- Where it works: under the sprung nose of a robot's wheel bogie, on the top face of a steel base plate (the datum).
- It anchors a vertical shoulder screw that holds the bogie's spring: 10 mm shoulder, M8 thread 13 mm long.
- It also carries a rubber stop pad, 30 mm outside, 12 mm inside and 5 mm thick, round the screw.
- The nose is 20 mm wide, with a 14 mm hole round the screw. Its underside rests 30 mm above the datum and must be able to fall 7 mm before it meets the pad.
- Loads: the screw pulls up with 390 N at rest and 560 N with the spring fully squeezed. If the robot tips back, the nose presses on the pad with about 2.3 kN.
- Needed: 3,000 a year.

The height follows from the nose: 30 less 7 of fall and 5 of pad leaves 18 mm. That also holds the screw's whole 13 mm of thread, so the base plate itself needs no hole here. The screw's shoulder seats on the boss's top face.

A diameter of 30 mm supports the pad right to its rim. The nose, less its hole, bears on 398 mm² of the pad, which at 2.3 kN sees 2,300 / 398 = 5.8 MPa.

S235 bar is enough, since even 10 mm of full M8 thread has about 220 mm² to shear in the boss, where 560 N makes 2.5 MPa, and it welds readily to the base plate. The part is faced, drilled and tapped through, then parted off in one lathe cycle. It is powder-coated with the frame.

The part in build123d (millimetres):

```python
"""Stop boss."""

from build123d import *

FLOOR = 25  # the base plate's underside, above the ground; BASE_TOP and BOSS_TOP count from the ground too
BASE_T = 5
BASE_TOP = FLOOR + BASE_T
BOSS_D = 30
BOSS_TOP = 48
BOLT_THREAD = 8
UP = (Align.CENTER, Align.CENTER, Align.MIN)


def pegs(points, d, z0, z1, plane=Plane.XY, mode=Mode.ADD):
    """Round bosses from z0 to z1 above a plane of the open part."""
    with Locations(plane), Locations(*[(x, y, z0) for x, y in points]):
        Cylinder(d / 2, z1 - z0, align=UP, mode=mode)


def holes(points, d, z0, z1, plane=Plane.XY):
    pegs(points, d, z0, z1, plane, Mode.SUBTRACT)


def boss(d, z0, z1, plane=Plane.XY):
    pegs([(0, 0)], d, z0, z1, plane)


def bore(d, z0, z1, plane=Plane.XY):
    holes([(0, 0)], d, z0, z1, plane)


with BuildPart() as part:
    boss(BOSS_D, 0, BOSS_TOP - BASE_TOP)
    bore(BOLT_THREAD, 0, BOSS_TOP - BASE_TOP)

result = part.part
```
